Two posts of a patient hoist are joined by a welded box-shaped arch; a mast stands on its middle and a winch hangs inside. This is the box's front wall, 40 a year. x is from the centre, z from the floor.

The posts end at z 890, from x ±363.5 to ±448.5; a screwed-on cover 1.5 mm thick brings them out to ±450. The folded roof that this wall closes runs from x ±450, z 890 up to z 950, then slopes to x ±275, z 1125. The winch reaches down to z 1015 and should be hidden.

A patient ahead of the mast presses on this wall's middle with about 4 kN. Brackets for hand supports are welded to its face, with webs behind to take their load. At x ±321, z 1001 a cable enters through a 12 mm grommet, and another at x −420, z 915. A stop button and a key switch, both 22 mm types, go at x ±385, z 953.

I treat the wall as a beam between the posts. The 4 kN in the middle over 812 mm between post centres gives 812 N m. The winch has to be hidden down to z 1015, so I bring the lower edge to z 1005.5, which makes the beam 119.5 mm deep. In 3 mm sheet that is 7,140 mm³ and 114 MPa, without counting the roof as a flange. S235 is enough.

From the crown the lower edge slopes out to the posts' inner walls, so the legs, 86.5 mm wide, meet the posts over their full width of 85 mm. The outer edge follows the roof line and covers the sheet's end, which gives an easy weld from outside.

It is one flat laser-cut piece. The two device holes are 22.3 and the three cable holes 12. All of them lie beyond x 300, away from the middle where bending is highest. It is powder-coated with the finished arch.

The part in FreeCAD (millimetres):

```python
"""Arch plate."""

import FreeCAD as App
import Part
from FreeCAD import Vector

HALF = 450
SKIN = 1.5
INNER = HALF - SKIN
BEAM_W = 40
BEAM_X = INNER - BEAM_W
BLOCK_H = 30
BED_T = 1
WALL = 3
POST_TOP = 890
SLED_T = 10
SLED_X, SHIM_T = BEAM_X - BED_T - BLOCK_H - SLED_T, 1  # shims fill the gap between each post and the sliding plate that carries it, and are picked once the arch is welded
POST_IN = SLED_X - SHIM_T - WALL
SHOULDER_Z, ROOF_HALF, ROOF_Z, SOFFIT_HALF, SOFFIT_DROP = 950, 275, 1125, 256, 115
SOFFIT_Z = ROOF_Z - WALL - SOFFIT_DROP - SKIN
BUTTON_AT = (385, 953)
LEAD_AT = (-420, 915)
ARM_X = 400
ARM_W = 80
ARM_PLATE_T = 8
ARM_PLATE_X, STUB_T = ARM_X - ARM_W / 2 - ARM_PLATE_T, 10
STUB_X = ARM_PLATE_X - 1 - STUB_T
STRUT = (40, 60, 3)
STRUT_Z = 1001
STRUT_X = STUB_X - STRUT[0] / 2
SIDES = {1: "left", -1: "right"}


def both(points):
    """An outline from its half on the +x side."""
    return points + [(-u, v) for u, v in reversed(points) if u]


def holes(points, diameter):
    return [Part.makeCylinder(diameter / 2, WALL + 2, Vector(x, -WALL / 2 - 1, z), Vector(0, 1, 0)) for x, z in points]


ROOF_LINE = both([(HALF, POST_TOP), (HALF, SHOULDER_Z), (ROOF_HALF, ROOF_Z)])


def arch_outline():
    points = ROOF_LINE + both([(POST_IN, POST_TOP), (POST_IN, POST_TOP + 5), (SOFFIT_HALF, SOFFIT_Z)])[::-1]
    return Part.Face(Part.makePolygon([Vector(x, -WALL / 2, z) for x, z in points + points[:1]]))


plate = arch_outline().extrude(Vector(0, WALL, 0))
cutters = holes([(s * BUTTON_AT[0], BUTTON_AT[1]) for s in SIDES], 22.3)  # IEC 60947-5-1 mounting hole
cutters += holes([LEAD_AT, *[(s * STRUT_X, STRUT_Z) for s in SIDES]], 12)

result = plate.cut(cutters)
Part.show(result)
```
